At the elbow of a wafer robot the forearm turns on a post that stands in the upper link. The post also holds a pulley that must not turn, and a 4 mm vacuum tube runs up inside it and twists with the joint.

Heights count from the post's seat: a recess 45 mm across and 2 mm deep, with four M4 threads on a 36 mm circle.
- z 15 to 36: the forearm's hub turns round the post with a 25 mm bore
- z 38 to 70: two bearings, 20 mm bore, with a spacer
- z 70 to 92: the pulley, 20 mm bore, with an M3 set screw at z 74.5
- from z 92: a lock nut M20 x 1, 6 mm high
- z 107: the forearm's lid

If the fork jams, a belt pulls the hub with 1600 N at z 20.5 and the fork pushes back with 290 N at z 126. Wafers must land within ±0.2 mm. 60 a year.

Placement depends on how little this post bends, so it is stainless steel 304, nearly three times as stiff as aluminium. It is turned and passivated, with no coating to upset the bearing fits.

The flange, 44.96 mm across and 6 mm thick, is centred by the recess and has four clearance holes. Above it the neck is 24 mm: as thick as the hub's 25 mm bore allows, and a shoulder for the lower bearing's inner ring. In a jam the journal bends most at the lower bearing, with (1600 x 23.5 + 290 x 82) / 684 mm³ = 90 N/mm² before the arm's weight.

The journal is 20.01 mm under the bearings, then 19.96 mm so that the pulley slips on. A flat at z 71 to 78 gives its set screw a square seat and stops it turning. The thread starts at z 91.5, just below the pulley's top, so one nut clamps pulley, bearings and spacer.

A 12 mm bore leaves the 4 mm tube room to twist, and its ends are chamfered 1 mm.

The model, in CadQuery:

```python
"""Elbow post. Stands in the upper arm; the steering pulley's set screw bears on its flat."""

import cadquery as cq

POST_PCD = 36
TEETH_W = 11
PULLEY_SET_Z = -6.5
FORE_BELT_Z = 901
ELBOW_POST_Z = 820
ELBOW_BEARING_Z = 858
JOINT_STACK = 32
POST_FLANGE = 6
POST_FLAT = 9.5
POST_D = 20
POST_FOOT = 45
POST_BORE = 12
POST_THREAD = 7.5
ELBOW_POST_L = FORE_BELT_Z + TEETH_W + 7 - ELBOW_POST_Z
SLIP = 0.04
TIGHT = 0.01
LEAD_IN = 0.5
CLEARANCE = {2: 2.4, 3: 3.4, 4: 4.5, 5: 5.5, 6: 6.6, 8: 9}


def relief(size, pitch):
    """The diameter of a thread's undercut, DIN 76."""
    return round(size - 1.6 * pitch, 1)


def joint_post(seat, length):
    """Hollow, with a journal for two bearings above the seat, and M20 x 1 at its end."""
    thread = length - POST_THREAD
    journal = seat + JOINT_STACK
    foot_r = (POST_FOOT - SLIP) / 2
    journal_r = (POST_D + TIGHT) / 2
    pulley_r = (POST_D - SLIP) / 2
    relief_r = relief(POST_D, 1) / 2
    thread_r = POST_D / 2
    bore_r = POST_BORE / 2
    outline = [
        (bore_r + 1, 0),
        (foot_r - LEAD_IN, 0),
        (foot_r, LEAD_IN),
        (foot_r, POST_FLANGE - LEAD_IN),
        (foot_r - LEAD_IN, POST_FLANGE),
        (12, POST_FLANGE),
        (12, seat),
        (journal_r, seat),
        (journal_r, journal),
        (pulley_r, journal),
        (pulley_r, thread - 2),
        (relief_r, thread - 2),
        (relief_r, thread),
        (thread_r, thread),
        (thread_r, length - 1),
        (thread_r - 1, length),
        (bore_r + 1, length),
        (bore_r, length - 1),
        (bore_r, 1),
    ]
    return cq.Workplane("XZ").polyline(outline).close().revolve(360, (0, 0, 0), (0, 1, 0))


post = joint_post(ELBOW_BEARING_Z - ELBOW_POST_Z, ELBOW_POST_L)

screw_holes = (
    cq.Workplane("XY")
    .polarArray(POST_PCD / 2, 45, 360, 4)
    .circle(CLEARANCE[4] / 2)
    .extrude(POST_FLANGE)
)

flat = cq.Workplane("XY").box(12 - POST_FLAT, 12, 7, centered=(False, True, True)).translate(
    (POST_FLAT, 0, FORE_BELT_Z + PULLEY_SET_Z - ELBOW_POST_Z)
)

result = post.cut(screw_holes).cut(flat)
```
